Background: this lever goes on the output shaft of a car's steering servo and pulls links on two opposite sides.

Requirements:
- Shaft: 25-tooth spline, 5.9 mm over and 5.25 mm at the root, 90° grooves. It stands 4.3 mm above the case, and the horn must not rub there.
- It is pushed on by thumb and held by an M3 x 6 screw with a 5.5 mm head, into the shaft's end.
- Link studs cut their thread in 1.5 mm holes. Levers from about 8 to 16 mm are wanted on each side, in steps.
- 2.94 N m when a wheel jams, with the link in any hole.
- Mud, water, 0 to 40 °C. It should be cheap to replace after a crash.
- 1,500 a year.

A cheap spare with an internal spline is a moulding job: a core pin forms all 25 teeth at once. Glass-filled nylon gives the stiffness and still lets studs cut their thread.

Each arm has four holes, at 7.5, 10.5, 13.5 and 16.5 mm. The arms and boss are 4 mm thick, and the arms taper toward round tips of 2.3 mm radius, as the bending moment does. The worst section is through the innermost hole, where the arm is 7.9 mm wide: 2.94 / 0.0165 = 178 N at 9 mm gives about 39 MPa. A stud in that hole presses with 392 / (1.5 × 4) = 65 MPa, and for that the studs must thread through all 4 mm. Damp nylon with 30% glass breaks at about 110 MPa, so the factors are 2.8 and 1.7. Arms 2 mm thick would see 78 and 131 MPa: a factor of only 1.4 in the arm, and a stud's pressure 19% over, so the innermost hole would not carry the jam. The thickness beyond 2 mm lies on the case's side, round the hub, where it leaves the arms 2.3 mm off the case and takes nothing from the splined hole or the screw. Stall tests are still needed.

The hub is 8.8 mm across and the splined hole 3.6 mm deep, so the hub stays 0.7 mm off the case. A 13.5 mm boss and a small step spread the torque from hub to arms. The screw's head sits in a 0.5 mm recess.

The part in build123d (millimetres):

```python
"""Two-arm horn, drawn upside down: z = 0 is the outer face, where the screw's head sits, and the hub, which faces the case in use, points up."""

from math import asin, atan2, cos, degrees, radians, sin
from build123d import *

EDGE_BREAK = 0.3
SPLINE_TEETH, SPLINE_D, SPLINE_ROOT, SPLINE_ANGLE = 25, 5.9, 5.25, 90  # 25T servo spline
HORN_PLATE, HORN_HIGH, HUB_D, HUB_STEP_D, HUB_STEP, HORN_HOLE, DRAFT = 2, 5.6, 8.8, 11, 0.4, 3.3, 1
HORN_RECESS_D, HORN_RECESS = 6, 0.5  # for the screw's head
HORN_GRIP, HORN_LEAD_IN = 0.003, 0.6  # a thumb's push fit on the 25T spline
LONG_SPAN = 39
TIP_R = 2.3
ARM_ROOT = 5.2
ARM_THICK = 4  # arms and boss, for the studs' pressure; HORN_PLATE is the floor under the shaft's end
BOSS_D = 13.5
LINK_HOLE, LINK_FIRST, LINK_PITCH = 1.5, 7.5, 3
ARM_EJECTOR_D = 3.2
EJECTOR_DEEP = 0.1
UP = (Align.CENTER, Align.CENTER, Align.MIN)
DOWN = (Align.CENTER, Align.CENTER, Align.MAX)


def polar(r, angle):
    return r * cos(radians(angle)), r * sin(radians(angle))


def spline_points(grip=0):
    """The corners of the output spline, less the grip of a horn."""
    pitch, points = 360 / SPLINE_TEETH, []
    half_groove = SPLINE_ANGLE / 2 - degrees(asin(SPLINE_ROOT / SPLINE_D * sin(radians(SPLINE_ANGLE / 2))))
    for k in range(SPLINE_TEETH):
        points += [polar(d / 2 - grip, (k + 0.5) * pitch + side * half_groove) for d, side in ((SPLINE_D, -1), (SPLINE_ROOT, 0), (SPLINE_D, 1))]
    return points


def turned(*points):
    """A half section about z, from (radius, z) corners."""
    with BuildSketch(Plane.XZ) as section:
        Polygon(*points, align=None)
    return section.sketch


def arms(count, span, root):
    """Tapered arms with round tips."""
    reach = span / 2 - TIP_R
    lean = degrees(atan2(root - TIP_R, reach))
    with BuildSketch() as arm:
        with BuildLine():
            tip = CenterArc((reach, 0), TIP_R, lean - 90, 180 - 2 * lean)
            Polyline(tip @ 1, (0, root), (0, -root), tip @ 0)
        make_face()
    with BuildSketch() as star:
        with PolarLocations(0, count):
            add(arm.sketch)
    return star.sketch


def horn(plate, holes):
    """A plate on z = 0 with the splined hub above it."""
    socket = Polygon(*spline_points(HORN_GRIP), align=None)
    with BuildPart() as part:
        extrude(plate, ARM_THICK)
        fillet(part.faces().sort_by(Axis.Z)[-1].outer_wire().edges(), EDGE_BREAK)
        with BuildSketch(Plane.XY.offset(ARM_THICK)):
            Circle(HUB_D / 2)
        extrude(amount=HORN_HIGH - ARM_THICK, taper=DRAFT)
        fillet(part.faces().sort_by(Axis.Z)[-1].edges(), EDGE_BREAK)
        extrude(Plane.XY.offset(HORN_PLATE) * socket, HORN_HIGH, mode=Mode.SUBTRACT)
        with Locations((0, 0, HORN_HIGH)):
            Cone(SPLINE_ROOT / 2 - 0.2, SPLINE_ROOT / 2 + HORN_LEAD_IN, HORN_LEAD_IN + 0.2, align=DOWN, mode=Mode.SUBTRACT)
        Cylinder(HORN_HOLE / 2, HORN_PLATE, align=UP, mode=Mode.SUBTRACT)
        Cylinder(HORN_RECESS_D / 2, HORN_RECESS, align=UP, mode=Mode.SUBTRACT)
        with Locations(*holes):
            Cylinder(LINK_HOLE / 2, ARM_THICK, align=UP, mode=Mode.SUBTRACT)
    return part.part


count = 2
span = LONG_SPAN
root = ARM_ROOT
boss = BOSS_D
ejectors = (1, 3)

star = arms(count, span, root)
radii = [LINK_FIRST + k * LINK_PITCH for k in range(round((span / 2 - LINK_FIRST) / LINK_PITCH))]
with BuildSketch() as plate:
    add(star)
    Circle(boss / 2)
    fillet(plate.vertices().filter_by(lambda v: Vector(v).length < span / 4), 0.6)
plain = horn(plate.sketch, [polar(r, k * 360 / count) for k in range(count) for r in radii])
with BuildPart() as part:
    add(plain)
    revolve(turned((HUB_D / 2 - 0.2, ARM_THICK), (HUB_STEP_D / 2, ARM_THICK), (HUB_STEP_D / 2 - HUB_STEP, ARM_THICK + HUB_STEP), (HUB_D / 2 - 0.2, ARM_THICK + HUB_STEP)), Axis.Z)
    for hole in ejectors:
        with Locations((0, 0, ARM_THICK)), PolarLocations(radii[hole], count):
            Cylinder(ARM_EJECTOR_D / 2, EJECTOR_DEEP, align=DOWN, mode=Mode.SUBTRACT)

result = part.part
```
